A short shaft in a robot's wrist, driven by a toothed belt at one end and turning a mitre gear at the other. Distances are from the mitre gears' crossing point, in mm.

- Mitre gear: bore 8, back face at 20, M3 set screw at 16, teeth at a mean radius of 8.4 and 8.4 from the crossing point. Keep the shaft at least 7 from that point.
- Two bearings 8 × 16 × 5, pressed on: 21 to 26 and 39.5 to 44.5. They sit in a common housing.
- Lip seal for an 8 mm shaft between them, 27 to 31. It holds back the gear's grease.
- Belt pulley: bore 8, from 44.5 to 53, M3 set screw at 49.
- Belt pull 64 N at rest; peak torque 0.7 N m; up to 6,000 rpm.
- A moulded cover's inner face is at 56.
- Yearly quantity 1,000, one in each robot.

Everything on this shaft has an 8 mm bore, so it is one diameter from end to end, but for a single collar and a slightly thinner track under the seal. The collar is 10 mm across and fills the 1 mm between mitre gear and first bearing. It locates both: the gear from one side, the bearing from the other.

The mitre teeth bend the shaft most. 0.7 N m at 8.4 mm is 83 N, 15 mm from the middle of the first bearing, which gives about 25 MPa. The belt's 64 N, 7 mm beyond the middle of the outer bearing, gives 9. So 8 mm is ample. It runs from 8 to 53 mm, ending flush with the pulley and 3 mm under the cover.

Gear and pulley are held by set screws on flats 0.5 mm deep. Both flats face the same way and are milled in one clamping. The cut begins at a radius of 5 mm, well above the ground diameter; from 4 mm it would leave a skin 0.0045 mm thick across each flat.

The material is C45, turned from both ends. The seal's track is induction hardened against wear at 6,000 rpm. The seats are then ground 0.009 mm over size, which gives the bearings their press fit.

The first bearing comes on from the pulley's end, across the seal's track. If the track were as thick as the seats, the bearing would be pressed over it and score it, and grease could leak past the lip. So the track is ground to 7.97 mm from 26.5 to 39 mm, free of feed marks. That is 0.022 mm under the smallest bore of such a bearing, 7.992 mm. A short taper at each end of the track leads back to the seats.

The seal's lip comes on from the same end, where the 0.3 mm chamfer and the edges of the pulley's flat could cut it. A thin fitting sleeve covers both while the shaft goes through the seal, and comes off before the second bearing goes on.

The part in FreeCAD (millimetres):

```python
"""Cross shaft."""

import FreeCAD as App
import Part
from FreeCAD import Vector

LEAD = 0.5  # lead-in chamfers
SHAFT_FIT = 0.009  # m5, under bearings, gear and pulley
SERVO_WRIST_SHAFT_L = 15  # the motor that drives this shaft's belt, ordered with its shaft cut from 25 to 15
B688_D = 8
FLAT = 0.5  # depth of a set screw's flat
MITRE_BACK = 20
MITRE_SCREW = 16
HTD3_REACH = 11  # above the motor's face
WRIST_MOTOR_SEAT = 38


def turned(points):
    """Revolves a half section in the XZ plane about the Z axis."""
    face = Part.Face(Part.makePolygon([*points, points[0]]))
    return face.revolve(Vector(0, 0, 0), Vector(0, 0, 1), 360)


def steps(outer, edge=0.3):
    """The half section of a stepped round piece with broken edges. Each step is (diameter, from, to), from the bottom up."""
    points = [Vector(d / 2, 0, z) for d, *ends in outer for z in ends]
    points += [Vector(0, 0, outer[-1][2]), Vector(0, 0, outer[0][1])]
    profile = []
    for before, p, after in zip([points[-1], *points], points, [*points[1:], points[0]]):
        a, b = p - before, after - p
        sharp = p.x > 0 and a.cross(b).y < 0
        profile += [p - a * (edge / a.Length), p + b * (edge / b.Length)] if sharp else [p]
    return profile


def screw_flat(d, z):
    w, h = d + 4, 4.5
    return Part.makeBox(FLAT + 1, w, h, Vector(d / 2 - FLAT, -w / 2, z - h / 2))  # the cut begins above the ground diameter


MITRE_TOE = 8  # the shaft's end from the mitre gears' crossing point
TRACK, TRACK_D = (26.5, 39), 7.97  # the seal's track: the first bearing passes it without touching
WRIST_PULLEY_END = WRIST_MOTOR_SEAT + SERVO_WRIST_SHAFT_L
WRIST_BELT = WRIST_MOTOR_SEAT + HTD3_REACH

shaft = turned(steps([
    (B688_D + SHAFT_FIT, MITRE_TOE, MITRE_BACK),
    (1.25 * B688_D, MITRE_BACK, MITRE_BACK + 1),
    # the gaps at both ends of the track become tapers
    (B688_D + SHAFT_FIT, MITRE_BACK + 1, TRACK[0] - LEAD),
    (TRACK_D, *TRACK),
    (B688_D + SHAFT_FIT, TRACK[1] + LEAD, WRIST_PULLEY_END),
]))

result = shaft.cut([screw_flat(B688_D, z) for z in (MITRE_SCREW, WRIST_BELT)])
Part.show(result)
```
